Wanted: the pinion that drives a steering servo's output wheel, carrying about 0.24 N m at stall and turning at up to 333 rpm on a fixed, greased 1.99 mm pin. Measured along the pin from the pinion's upper end, a steel wheel 2.2 mm thick comes first and must turn with it, its hole cut to the pinion's own tooth form at 5.0 mm across the tips; the aluminium output wheel, 40 teeth of module 0.4 shifted −0.3, lies from 2.6 to 6.7 mm at 10.4 mm centres for a ratio of 3.33:1, and another gear on the same pin begins at 6.9 mm. The yearly need is 20,000.

The ratio gives 12 teeth at module 0.4. Unshifted, so few teeth would be undercut; the +0.3 shift that matches the wheel also avoids that. It leaves a 4.04 mm root, so there is 1 mm of steel round the 2 mm bore.

Before losses in the mesh, the tooth force is about 0.24 / 0.0024 = 100 N. Over 4.1 mm of contact, with a form factor of about 3, that bends the teeth at some 180 MPa. I use 42CrMo4 as sold, at 30 HRC. Hardening after cutting would disturb the bore, which has just 0.01 mm of play on the pin.

The teeth are hobbed over the full 6.85 mm. At one end they are turned down to 5.02 mm for 2.2 mm, which makes a splined spigot for the steel wheel, 0.02 mm tight. The step stops the wheel. Reckoned as plain rings, the press narrows the bore by some 0.007 mm, most of its play on the pin, so a 2 H7 reamer goes through again after pressing. The remaining 4.65 mm of teeth reach past the output wheel at both ends.

CAD program (CadQuery, mm):

```python
"""Third pinion, drawn upside down: z = 0 is its upper end, where the spigot is, and z runs down the pin."""

from math import acos, cos, pi, radians, sin, tan
import cadquery as cq


class Gear:
    def __init__(self, module, teeth, shift, thin):
        self.module = module
        self.teeth = teeth
        self.shift = shift
        self.thin = thin

    @property
    def pitch_d(self):
        return self.module * self.teeth

    @property
    def tip_d(self):
        return self.pitch_d + 2 * self.module * (1 + self.shift)

    @property
    def root_d(self):
        return self.pitch_d - 2 * self.module * (1.25 - self.shift)


third_pinion = Gear(0.4, 12, 0.3, 0.01)
pressure_angle = 20
third_z, third_face, third_pinion_z = 31.3, 2.2, 26.65
third_pinion_l = third_z + third_face - third_pinion_z
third_spigot = 5
metal_press = 0.02
gear_bore = 2
lead_in = 0.15
bore_lead = 0.15


def toothed(gear):
    """Involute teeth, one of them on +x."""
    alpha, tip, root = radians(pressure_angle), gear.tip_d / 2, gear.root_d / 2
    base = gear.pitch_d / 2 * cos(alpha)
    thickness = gear.module * (pi / 2 + 2 * gear.shift * tan(alpha)) - gear.thin
    pitch = 2 * pi / gear.teeth

    def polar(r, angle):
        return r * cos(angle), r * sin(angle)

    def flank(r, side, turn):
        roll = acos(min(base / r, 1))
        angle = side * (thickness / gear.pitch_d + tan(alpha) - alpha - tan(roll) + roll)
        return polar(r, turn + angle)

    start = max(base, root)
    middle = (start + tip) / 2
    rim = cq.Workplane("XY").moveTo(*flank(root, -1, 0))
    for k in range(gear.teeth):
        turn = k * pitch
        if start > root:
            rim = rim.lineTo(*flank(start, -1, turn))
        rim = (
            rim.threePointArc(flank(middle, -1, turn), flank(tip, -1, turn))
            .threePointArc(polar(tip, turn), flank(tip, 1, turn))
            .threePointArc(flank(middle, 1, turn), flank(start, 1, turn))
        )
        if start > root:
            rim = rim.lineTo(*flank(root, 1, turn))
        rim = rim.threePointArc(polar(root, turn + pitch / 2), flank(root, -1, turn + pitch))
    return rim.close()


def pinion_profile(gear, length, spigot_d, spigot_l, press):
    """Radius and height of a pinion's outside, from the end of its spigot."""
    spigot, tip = (spigot_d + press) / 2, gear.tip_d / 2
    return [(spigot - lead_in, 0), (spigot, 2 * lead_in), (spigot, spigot_l), (tip, spigot_l), (tip, length - lead_in), (tip - lead_in, length)]


gear = third_pinion
length = third_pinion_l
spigot_d = third_spigot
spigot_l = third_face
press = metal_press

r = gear_bore / 2
bore = [(r + bore_lead, length), (r, length - bore_lead), (r, bore_lead), (r + bore_lead, 0)]
blank = (
    cq.Workplane("XZ")
    .polyline(pinion_profile(gear, length, spigot_d, spigot_l, press) + bore)
    .close()
    .revolve(360, (0, 0, 0), (0, 1, 0))
)

result = blank.intersect(toothed(gear).extrude(length))
```
